A shuffling toy robot stands on plastic rollers, four to a toy, and each needs a tread that grips smooth indoor floors: 400,000 a year. The roller's seat is about 9 mm in diameter and 10 mm long, with a 10.4 mm flange at one end and a wall of the foot close to the other, and the foot's underside lies 4.8 mm below the axle, with a slot 12.5 mm long for the roller through the sole, which is 2.4 mm thick. When the roller locks, it carries about 1.3 N and has to push the toy with 0.8 N.

Pushing with 0.8 N under 1.3 N takes a friction of 0.6, which hard plastic doesn't give on a smooth floor. A soft TPE at about 0.8 gives 1.0 N. I mould the tread as a separate sleeve, so it can be stretched on without glue.

The bore is 8.7 mm, up to 3 % under the seat, so the sleeve grips the roller. It is 9.5 mm long and lies between the flange and the foot's wall, which keep it from creeping off.

The outside is 12.8 mm across. That lifts the foot's underside 1.6 mm off the floor and still clears the slot: the slot's top edge lies 2.4 mm below the axle, where the tread, even stretched on its seat, is at most 12.1 mm long, which leaves about 0.2 mm at each end. Twenty grooves, 1 mm wide and 0.5 mm deep, run along it and leave ribs across the direction of travel. The section is the same all along, and the sleeve is gated on its end face, clear of the running surface.

The model, in CadQuery:

```python
"""Tread. Z runs along the axle; the roller's flange begins at z = 3, and its seat ends at z = -7."""

import cadquery as cq

TREAD_R = 6.4
TREAD_RIBS = 20
ROLLER_R = 4.5
ROLLER_W = 7
RATCHET_X = (4, ROLLER_W)

TREAD_W = ROLLER_W + RATCHET_X[0] - 1.5

tread = (
    cq.Workplane("XY", origin=(0, 0, -ROLLER_W + 0.5))
    .circle(TREAD_R)
    .circle(ROLLER_R - 0.15)
    .extrude(TREAD_W)
    .polarArray(TREAD_R, 180 / TREAD_RIBS, 360, TREAD_RIBS)
    .circle(0.5)
    .cutBlind(TREAD_W)
)

result = tread
```
